- Job: carries the driven wheel of a pallet truck on its overhanging end, and takes torque from a crown wheel inside an oil-filled gearbox.
- Positions run from the wheel's centre plane, positive into the gearbox.
- Wheel hub: bore 30, from -32 to 12, keyed, and drawn on by a central M10 screw.
- Shaft seal 35 x 55 x 8, from 16 to 24.
- Inner taper bearing 30207 (bore 35): its inner ring goes on from the wheel end and stops at 46.25.
- Crown wheel: bore 35, from 62 to 123, with a key 10 x 8 x 56.
- Outer taper bearing 30206 (bore 30): inner ring from 123 to 138.75, pressing on the crown wheel.
- Loads: 6.7 kN on the wheel, 4 kN of braking at the tyre, 460 N m of torque.
- Life: many starts and reversals a day. 300 a year.

Torque governs the wheel end. Two keys, 8 x 7 x 40, face each other there, since one alone would press on the hub with about 320 MPa. Between their seats 22 mm of shaft remain. Counted as a plain 22 mm bar, 460 N m gives 220 MPa of shear, so the shaft is turned from tempered 42CrMo4.

Wheel load and braking together are 7.8 kN. The inner bearing carries them at its pressure centre, 15 mm in from its outer ring's back at 28. With that lever of 43 mm they bend the 35 mm seat by 80 MPa.

A 45 mm collar between 46.25 and 62 stops the inner bearing on one side and the crown wheel on the other. The crown seat ends 0.5 short of the wheel's face, so that the outer bearing clamps the wheel and not the shaft.

The seal's track is 34.9, and the inner bearing passes over it without scratching it. Both bearing seats and this track are ground in one holding, so they run true to each other.

The model, in OpenSCAD:

```openscad
// Wheel shaft.

$fn = 96;
eps = 0.01;

SIDES = [-1, 1];
PITCH_M10 = 1.5;  // ISO 261, coarse
SLIP = 0.04;
HUB_FROM = -32;
HUB_TO = 12;
// Taper bearings: bore, od, width; ISO 355
T30207 = [35, 72, 18.25];
T30206 = [30, 62, 17.25];
INNER_CUP_Y = 28;
CROWN_FROM = 62;
CROWN_TO = 123;
SEAL_TRACK = 34.9;
// Keys: w, h, length, depth in shaft; DIN 6885 A
KEY10 = [10, 8, 56, 5];
HUB_KEY = [8, 7, 40, 4];  // two, facing each other

nose = HUB_FROM + 0.5;
collar = INNER_CUP_Y + T30207[2];
end = CROWN_TO + T30206[2] - 1.5;

function unit(v) = v / norm(v);

// A turned profile (radius, z) from (diameter, z); a third number chamfers that corner.
function broken(points) =
    let (line = [for (p = points) [p[0] / 2, p[1]]], n = len(line))
    [for (k = [0 : n - 1])
        each len(points[k]) > 2
            ? [for (j = [k - 1, k + 1])
                line[k] + unit(line[(j + n) % n] - line[k]) * points[k][2]]
            : [line[k]]];

// Revolves a profile (diameter, z) about z.
module turn(points) {
    rotate_extrude() polygon(broken(points));
}

module drill(d, depth) {
    translate([0, 0, -depth]) cylinder(d = d, h = depth + eps);
}

// A hole that ends in the drill's point.
module blind(d, depth) {
    turn([[0, eps], [0, -depth - d / 2 / tan(59)], [d, -depth], [d, eps]]);
}

// A blind thread; its core hole goes three pitches deeper.
module tap(d, pitch, depth) {
    drill(d, depth);
    blind(d - pitch, depth + 3 * pitch);
}

// A closed seat on the +x or -x side of a shaft along z.
module keyseat(key, d, z, side = 1) {
    w = key[0];
    h = key[1];
    length = key[2];
    rotate([0, 0, side > 0 ? 0 : 180])
        translate([d / 2 - key[3], 0, z])
            rotate([90, 0, 90])
                linear_extrude(height = h)
                    hull()
                        for (s = SIDES)
                            translate([0, s * (length - w) / 2]) circle(d = w);
}

module wheel_shaft() {
    difference() {
        turn([
            [0, nose],
            [30 - SLIP, nose, 1],
            [30 - SLIP, HUB_TO],
            [SEAL_TRACK - 2, HUB_TO],
            [SEAL_TRACK, HUB_TO + 3],
            [SEAL_TRACK, INNER_CUP_Y - 1],
            [T30207[0] + 0.02, INNER_CUP_Y],
            [T30207[0] + 0.02, collar],
            [45, collar, 0.5],
            [45, CROWN_FROM, 0.5],
            [35 - SLIP, CROWN_FROM],
            [35 - SLIP, CROWN_TO - 0.5, 0.5],
            [T30206[0] + 0.02, CROWN_TO - 0.5],
            [T30206[0] + 0.02, end, 1],
            [0, end]
        ]);
        for (s = SIDES)
            keyseat(HUB_KEY, 30, (HUB_FROM + HUB_TO) / 2, s);
        keyseat(KEY10, 35, (CROWN_FROM + CROWN_TO) / 2);
        translate([0, 0, nose]) rotate([180, 0, 0]) tap(10, PITCH_M10, 22);
    }
}

wheel_shaft();
```
